In a pool robot, pairs of shafts cross at right angles and must turn at equal speed, 100 rpm, running wet in chlorinated water. One gear design has to serve all six places, which makes 60,000 a year. The shafts are 6 mm in diameter with a flat 2.55 mm from the axis. Measured from the point where the axes cross, a gear's back may reach 19.5 mm along its shaft; in four of the places a bush flange begins 0.2 mm further on. The mating shaft may run straight through the crossing point. A fixed wall stands 12.2 mm from one shaft's axis, alongside the teeth. The torque reaches 0.18 N·m in a jam.

Equal speeds at 90 degrees mean mitre gears, and both halves of a pair can be the same part. At 60,000 a year that is one mould. Glass-filled polypropylene stands chlorine and runs wet without grease.

I use 18 teeth, of module 1.17 at the outer end, between 6.5 and 10.5 mm from the crossing point. The inner end stays 3.5 mm clear of a 6 mm shaft running through. At the outer end full teeth would reach 12.3 mm radius and touch the wall, so the tips are trimmed to 22.5 mm diameter.

At the mean radius of 8.5 mm, 0.18 N·m gives 21 N on the teeth, about 12 MPa at their roots. Backlash is about 0.2 mm, generous because moulded housings set the centres.

A 10.6 mm hub runs back to 19.5 mm, where a bush flange, if there is one, takes the thrust. The D-shaped bore is 0.03 mm tight, a light push fit.

The model, in FreeCAD:

```python
"""Bevel gear."""

import math

import FreeCAD as App
import Part
from FreeCAD import Vector

SHAFT_D = 6
SHAFT_FLAT = 2.55
LIGHT_PRESS = 0.03
MODULE = 1.25
BEVEL_TEETH = 18
BACKLASH = 0.22
BEVEL_TOE = 6.5
BEVEL_HEEL = 10.5
BEVEL_HUB = 19.5


def post(z, d, draft):
    """An upright round post, d across at z[0], that spreads by draft on the way to z[1]."""
    high = abs(z[1] - z[0])
    far = d / 2 + draft * high
    low_r, high_r = (d / 2, far) if z[1] > z[0] else (far, d / 2)
    return Part.makeCone(low_r, high_r, high, Vector(0, 0, min(z)))


def d_bore(d, flat, z):
    """A round hole with a flat toward +x, for a shaft that is pressed in."""
    high = z[1] - z[0]
    bore = Part.makeCylinder((d - LIGHT_PRESS) / 2, high, Vector(0, 0, z[0]))
    beyond = Part.makeBox(d, 2 * d, high + 2, Vector(flat - LIGHT_PRESS / 2, -d, z[0] - 1))
    return bore.cut(beyond)


def flank(teeth):
    """(radius, half angle) at root, base circle, pitch circle and tip of a 20 degree involute tooth."""
    pitch = MODULE * teeth / 2
    base = pitch * math.cos(math.radians(20))

    def involute(a):
        return math.tan(a) - a

    def half(r):
        return (math.pi * MODULE - BACKLASH) / (4 * pitch) + involute(math.radians(20)) - involute(math.acos(min(base / r, 1)))

    return [(r, half(r)) for r in (pitch - 1.25 * MODULE, base, pitch, pitch + MODULE)]


def toothed(teeth, points, z):
    """A gear's outline at height z with a tooth on +x."""
    def at(i, way, n):
        r, half = points[i]
        angle = 2 * math.pi * n / teeth + way * half
        return Vector(r * math.cos(angle), r * math.sin(angle), z)

    edges = []
    for k in range(teeth):
        edges += [
            Part.Arc(at(1, -1, k), at(2, -1, k), at(3, -1, k)).toShape(),
            Part.LineSegment(at(3, -1, k), at(3, 1, k)).toShape(),
            Part.Arc(at(3, 1, k), at(2, 1, k), at(1, 1, k)).toShape(),
            Part.LineSegment(at(1, 1, k), at(0, 1, k)).toShape(),
            Part.LineSegment(at(0, 1, k), at(0, -1, k + 1)).toShape(),
            Part.LineSegment(at(0, -1, k + 1), at(1, -1, k + 1)).toShape(),
        ]
    return Part.Wire(edges)


def bevel_teeth(heel):
    """Mitre gear teeth that run to an apex at the origin, from the toe back to heel."""
    lean, pitch = math.sqrt(0.5), MODULE * BEVEL_TEETH / 2
    rays = [(r * lean / (2 * pitch - r * lean), half / lean) for r, half in flank(BEVEL_TEETH / lean)]
    outlines = [toothed(BEVEL_TEETH, [(d * slope, half) for slope, half in rays], -d) for d in (heel, BEVEL_TOE)]
    return Part.makeLoft(outlines, True, True)


gear = bevel_teeth(BEVEL_HEEL)
gear = gear.common(post((-BEVEL_HEEL, 0), MODULE * BEVEL_TEETH, -0.02))
gear = gear.fuse(post((-BEVEL_HEEL, -BEVEL_HUB), 10.6, -0.015))
gear = gear.cut(d_bore(SHAFT_D, SHAFT_FLAT, (-BEVEL_HUB, 0)))

result = gear
Part.show(result)
```
